- Keeps fingers and tools out of the fan in a power module's front wall.
- Datum: the fan's axis. The fan is 38 mm square with 3 mm corner radii, and its four 3 mm screws stand on a 30 mm square.
- The guard lies flat between the fan and a steel panel with an outlet of 17.6 mm radius; both faces must stay flush.
- Fan hub: 9 mm radius. Four struts at 45° to the sides, 1.5 mm wide.
- No 5 mm rod may pass.
- About 6 l/s of warm air blows through; block as little as possible.
- 100,000 a year.

A wire guard would stand off the faces it is clamped between, so this is a flat blank of galvanised DX51D, 0.5 mm thick and 38 mm square. It shares the fan's four screws.

The air leaves between the hub and the outlet's edge, so the middle stays solid up to a radius of 8.8 mm. Outside it lie two rings of holes, 16 from 8.8 to 13 mm and 20 from 13.6 to 17.6 mm. No hole is more than 4.2 mm deep radially, so a 5 mm rod stops. The spokes are 0.6 mm wide, just over the sheet's thickness, which a punch can still leave standing. About 580 mm² is open, some 80% of the ring.

Both counts divide by four, so a web stands in front of each strut, where it blocks the least air. Hole corners have 0.25 mm radii to spare the punches.

CAD program (FreeCAD, mm):

```python
"""Fan guard."""

from math import cos, pi, sin

import FreeCAD as App
import Part
from FreeCAD import Vector

FAN = 38
FAN_HOLES = 30
FAN_SCREW_HOLE = 3.4
GUARD_T, GUARD_WEB = 0.5, 0.6
GUARD_RINGS = [(8.8, 13, 16), (13.6, 17.6, 20)]  # inner and outer radius, number of holes


def guard_holes():
    """For each ring, the corners of its holes; spokes stand before the fan's struts."""
    def corner(r, angle, way):
        angle += way * GUARD_WEB / 2 / r
        return Vector(r * cos(angle), r * sin(angle), 0)

    return [[[corner(r, pi / 4 + 2 * pi * (k + end) / count, 1 - 2 * end) for r, end in ((inner, 0), (outer, 0), (outer, 1), (inner, 1))]
             for k in range(count)] for inner, outer, count in GUARD_RINGS]


def round_upright_edges(solid, radius):
    edges = [e for e in solid.Edges if abs(e.tangentAt(e.FirstParameter).z) > 0.9]
    return solid.makeFillet(radius, edges)


plate = Part.makeBox(FAN, FAN, GUARD_T, Vector(-FAN / 2, -FAN / 2, 0))
plate = round_upright_edges(plate, 3)

holes = [
    Part.makeCylinder(FAN_SCREW_HOLE / 2, GUARD_T, Vector(x, y, 0))
    for x in (-FAN_HOLES / 2, FAN_HOLES / 2)
    for y in (-FAN_HOLES / 2, FAN_HOLES / 2)
]
for ring in guard_holes():
    for corners in ring:
        outline = Part.makePolygon(corners + corners[:1])
        hole = Part.Face(outline).extrude(Vector(0, 0, GUARD_T))
        holes.append(round_upright_edges(hole, GUARD_T / 2))

guard = plate.cut(holes)

result = guard
Part.show(result)
```
